Support for the power board and encoder head on top of a robot joint's motor. Heights are from the housing's rim.

- Housing: 43.05 mm bore, 46.4 mm outside. Three M1.6 × 12 screws on a 20.6 mm radius at 10°, 130° and 250°; their threads start at −10.9. The rim has notches for their heads, 3.4 mm wide and 1.4 mm deep.
- Windings reach −1.8 inside radius 18.5; plug feet reach −2.3 outside it.
- Upright plugs at radius 19: 8.42 × 2.2 mm at 90°, 5.88 × 2.2 mm at 310°.
- Encoder head: 28.6 mm outside, 11.05 mm hole with a flat at 5.03 mm toward 180°, 0.8 mm thick. It stays 0.5 mm above targets at −1.0, which turn and are 28 mm outside. Two chips and a plug stand up to 0.7 mm high on its back, between 150° and 270°; the plug's pins go up through the power board.
- Wire tube on the axis: 8.4 mm, flat at 3.8 mm toward 180°, kept from turning.
- Power board: underside at +1.4, on three M2 studs, radius 19.5, at 30°, 150° and 270°. Parts under it hang 1 mm, or 1.5 mm between radii 15 and 20.
- Lifts off for service. 1,500 a year.

Everything here is stacked within a few millimetres, so the carrier is a rim with three spokes rather than a plate. The spokes are 3 mm wide and 0.8 mm thick, and run to the three board studs. Between them the pockets go 1.8 mm below the board, which leaves room for its parts.

The encoder head is bonded under the spokes at +0.3: targets at −1.0, plus 0.5 mm gap, plus 0.8 mm head. An 11 mm boss with a flat centres and clocks it. The boss's own bore has a flat too, which holds the wire tube still.

The plugs pass through windows with 0.3 mm of play, so the carrier drops over them and lifts off again without unsoldering. The screw heads sink into notches below the board.

Aluminium 6061-T6 is turned first, for the 43 mm spigot that centres it in the housing, then milled from both sides and anodised black.

CAD program (FreeCAD, mm):

```python
"""Board carrier. Drops over the motor's two plugs and the end of the wire tube, and lifts off again.
The Z_ levels count from the joint's output end; the housing's rim, Z_CARRIER = 57.9, is the piece's z = 0."""

import math

import FreeCAD as App
import Part
from FreeCAD import Vector

Z_FLANGE = 23.7
Z_BAND = Z_FLANGE + 9.5
Z_SEAT = Z_BAND + 14  # the face that the fixed link bolts to
Z_CARRIER = Z_SEAT + 10.7
Z_POWER = Z_CARRIER + 1.4
M2 = 2
M16_CLEAR = 1.8
EDGE, LEAD_IN = 0.15, 0.3
STATOR_D = 43
TOOTH_ANGLE = 10
TIE_R = 20.6
TIE_N = 3
LEAD_ANGLE = TOOTH_ANGLE + 300  # where the four-pin plug stands
Z_SPOKES, Z_SPOKE_TOP = 58.2, 59
WIRE_TUBE_D = 8.4
TUBE_FLAT_R = 3.8
TUBE_PLAY = 0.04
CARRIER_D = 44.8
CARRIER_POCKET_D, CARRIER_WELL_D, CARRIER_RIM_ID, CARRIER_BOSS_D, BOSS_FLAT_R = 41.4, 28.8, 37.6, 11, 5
Z_CARRIER_RIM, Z_CARRIER_FOOT, Z_CARRIER_FLOOR, Z_CARRIER_BOSS, Z_TIE_SEAT = 55.7, 56.4, 57.5, 57.2, 56.7
SPOKE_W, POST_PAD_D, POCKET_CORNER_R, TIE_NOTCH_W = 3, 5, 1.7, 3.4
LEAD_PLUG_R, MOTOR_PLUG_ANGLE, MOTOR_PLUG, SIGNAL_PLUG = 19, 90, (3, 2.54, 1), (4, 1.27, 0.4)  # pins, pitch, pin
PLUG_W = 2.2
WINDOW_PLAY = 0.3
POST_R = 19.5
POST_N = 3
POST_ANGLE = 270

ORIGIN, UP = Vector(0, 0, 0), Vector(0, 0, 1)


def corner(d, z, c=0):
    """A corner of a turned outline: diameter, level, and its chamfer."""
    return d, z, c


def half_section(corners, base=0):
    """The face of a turned outline, with the level `base` as the piece's z = 0."""
    corners = [corner(*c) for c in corners]
    places = [Vector(d / 2, 0, z - base) for d, z, _ in corners]
    points = []
    for i, (_, _, c) in enumerate(corners):
        place = places[i]
        if c:
            for neighbour in (places[i - 1], places[(i + 1) % len(places)]):
                way = neighbour - place
                points.append(place + way * (c / way.Length))
        else:
            points.append(place)
    return Part.Face(Part.makePolygon(points + points[:1]))


def flatted(d, flat_r, base, height):
    """A round bar with a flat toward -x."""
    bar = Part.makeCylinder(d / 2, height, Vector(0, 0, base))
    return bar.cut(Part.makeBox(d, 2 * d, height + 2, Vector(-flat_r - d, -d, base - 1)))


def arc(start, end, centre):
    """The shorter arc between two points around a centre."""
    middle = (start + end) * 0.5 - centre
    middle = centre + middle * ((start - centre).Length / middle.Length)
    return Part.Arc(start, middle, end).toShape()


def slot(length, width, base, height):
    """A slot along x, with `length` between the centres of its ends."""
    x, r = length / 2, width / 2
    edges = [
        Part.LineSegment(Vector(-x, -r, base), Vector(x, -r, base)),
        Part.Arc(Vector(x, -r, base), Vector(x + r, 0, base), Vector(x, r, base)),
        Part.LineSegment(Vector(x, r, base), Vector(-x, r, base)),
        Part.Arc(Vector(-x, r, base), Vector(-x - r, 0, base), Vector(-x, -r, base))]
    return Part.Face(Part.Wire([e.toShape() for e in edges])).extrude(Vector(0, 0, height))


def polar(shape, r, n, angle):
    """Copies of a shape around the z axis, the first one at `angle`."""
    moved = shape.translated(Vector(r, 0, 0))
    return [moved.rotated(ORIGIN, UP, angle + i * 360 / n) for i in range(n)]


CARRIER_CORE_D = 2 * TUBE_FLAT_R - 0.2  # as turned, before the bore with its flat
CARRIER = [
    (CARRIER_CORE_D, Z_CARRIER_BOSS), (CARRIER_BOSS_D, Z_CARRIER_BOSS), (CARRIER_BOSS_D, Z_SPOKES), (CARRIER_WELL_D, Z_SPOKES),
    (CARRIER_WELL_D, Z_CARRIER_FOOT), (CARRIER_RIM_ID, Z_CARRIER_FOOT), (CARRIER_RIM_ID, Z_CARRIER_RIM), (STATOR_D, Z_CARRIER_RIM, LEAD_IN),
    (STATOR_D, Z_CARRIER), (CARRIER_D, Z_CARRIER),
    (CARRIER_D, Z_POWER, EDGE), (2 * POST_R - POST_PAD_D, Z_POWER), (2 * POST_R - POST_PAD_D, Z_SPOKE_TOP), (CARRIER_CORE_D, Z_SPOKE_TOP)]
TUBE_SEAT = (WIRE_TUBE_D + TUBE_PLAY, TUBE_FLAT_R + TUBE_PLAY / 2)


def plug_length(pins):
    return pins[0] * pins[1] + 0.8


PLUG_PLACES = [(LEAD_PLUG_R, angle, (plug_length(pins) + WINDOW_PLAY, PLUG_W + WINDOW_PLAY)) for angle, pins in ((MOTOR_PLUG_ANGLE, MOTOR_PLUG), (LEAD_ANGLE, SIGNAL_PLUG))]


def carrier_pockets(base, height):
    """Room for the parts under the power board, between three spokes."""
    r, side = POCKET_CORNER_R, SPOKE_W / 2
    boss, pad, wall = CARRIER_BOSS_D / 2, POST_PAD_D / 2, CARRIER_POCKET_D / 2
    post = Vector(POST_R, 0, 0)

    # centres of the corner radii: boss to spoke, spoke to pad, pad to wall
    a = Vector(math.sqrt((boss + r) ** 2 - (side + r) ** 2), side + r, 0)
    b = Vector(POST_R - math.sqrt((pad + r) ** 2 - (side + r) ** 2), side + r, 0)
    x = ((wall - r) ** 2 - (pad + r) ** 2 + POST_R ** 2) / (2 * POST_R)
    c = Vector(x, math.sqrt((wall - r) ** 2 - x ** 2), 0)

    near = [
        a * (boss / (boss + r)), Vector(a.x, side, 0), Vector(b.x, side, 0),
        post + (b - post) * (pad / (pad + r)), post + (c - post) * (pad / (pad + r)), c * (wall / (wall - r)),
        a, b, c, post]
    turn = App.Rotation(UP, 360 / POST_N)
    far = [turn.multVec(Vector(p.x, -p.y, 0)) for p in near]  # the same along the next spoke

    sides = []
    for p0, p1, p2, p3, p4, p5, at_boss, at_spoke, at_wall, at_post in (near, far):
        sides.append([
            arc(p0, p1, at_boss), Part.makeLine(p1, p2), arc(p2, p3, at_spoke),
            arc(p3, p4, at_post), arc(p4, p5, at_wall)])
    outline = Part.Wire(
        sides[0] + [arc(near[5], far[5], ORIGIN)] + sides[1][::-1] + [arc(far[0], near[0], ORIGIN)])
    pocket = Part.Face(outline).extrude(Vector(0, 0, height)).translated(Vector(0, 0, base))
    return polar(pocket, 0, POST_N, POST_ANGLE)


floor, seat = (level - Z_CARRIER for level in (Z_CARRIER_FLOOR, Z_TIE_SEAT))
rim, top = Z_CARRIER_RIM - Z_CARRIER, Z_POWER - Z_CARRIER

carrier = half_section(CARRIER, Z_CARRIER).revolve(ORIGIN, UP, 360)
carrier = carrier.cut(carrier_pockets(floor, top - floor))

# notches for the screw heads
carrier = carrier.cut(polar(slot(4, TIE_NOTCH_W, seat, top - seat), TIE_R + 2, TIE_N, TOOTH_ANGLE))

# windows for the two plugs
for r, angle, (length, width) in PLUG_PLACES:
    window = slot(length - width, width, rim, floor - rim).rotated(ORIGIN, UP, 90)
    carrier = carrier.cut(polar(window, r, 1, angle))

# open slots for the screws
carrier = carrier.cut(polar(slot(4, M16_CLEAR, rim, floor - rim), TIE_R + 2, TIE_N, TOOTH_ANGLE))

carrier = carrier.cut(flatted(*TUBE_SEAT, -top, 2 * top))

# a flat on the boss clocks the encoder's head
carrier = carrier.cut(Part.makeBox(
    1, CARRIER_BOSS_D / 2, Z_SPOKES - Z_CARRIER_BOSS,
    Vector(-BOSS_FLAT_R - 1, -CARRIER_BOSS_D / 4, Z_CARRIER_BOSS - Z_CARRIER)))

hole = Part.makeCylinder(M2 / 2, top - rim + 2, Vector(0, 0, rim - 1))
carrier = carrier.cut(polar(hole, POST_R, POST_N, POST_ANGLE))

result = carrier.removeSplitter()
Part.show(result)
```
